- Job: carries a bought rubber pad on which one corner of a container stands, on the deck of a port vehicle.
- Datum: the point on the deck's upper face under the middle of the corner fitting; u points outboard, v along the vehicle.
- Below: a 5 mm steel deck, and under it a closed hollow beam that spans v = -100 to 100.
- Above: the pad's steel base, 8 mm thick, from u = -175 to 105 and v = -125 to 125. It must lie 20 mm above the deck. Its two 18 mm holes are at u = -140, v = ±80, for M16 x 25 bolts.
- Load: 86 kN down from a 35 t box, and 17.5 kN along the vehicle when it brakes.
- The pads wear and are changed from above.
- Outdoors in salt air.
- 240 a year.

The height is given, so one 20 mm plate of S355 fills it without packing. It is laser-cut to the outline of the pad's base, 280 x 250 with 15 mm corners, which supports the rubber everywhere and leaves an edge all round to weld to the deck.

Both bolts stand over the closed beam, where no nut can be reached. The plate is therefore tapped M16 right through. A 25 mm bolt passes the 8 mm base and has 17 mm of thread in the seat, a little over its diameter, and stops 3 mm short of the deck. The holes keep 35 mm to the inboard edge and 45 mm to the ends.

The plate also spreads the fitting's 86 kN over the thin deck before it reaches the beam. It overhangs that beam by only 25 mm at each end.

The model, in OpenSCAD:

```openscad
// Pad seat.

$fn = 96;

PAD_W = 210;
PAD_L = 250;
PAD_EAR = 70;
PAD_SEAT_T = 20;
PAD_BOLTS = [for (way = [-1, 1]) [-PAD_W / 2 - PAD_EAR / 2, way * (PAD_L / 2 - 45)]];
PAD_BOLT_D = 16;
CORNER_R = 15;

eps = 0.01;

module oblong(width, height, radius) {
    offset(r = radius)
        square([width - 2 * radius, height - 2 * radius], center = true);
}

// A flat plate, with z = 0 in the middle of its thickness.
difference() {
    translate([-PAD_EAR / 2, 0, 0])
        linear_extrude(height = PAD_SEAT_T, center = true)
            oblong(PAD_W + PAD_EAR, PAD_L, CORNER_R);

    for (p = PAD_BOLTS)
        translate([p[0], p[1], 0])
            cylinder(d = PAD_BOLT_D, h = PAD_SEAT_T + 2 * eps, center = true);
}
```
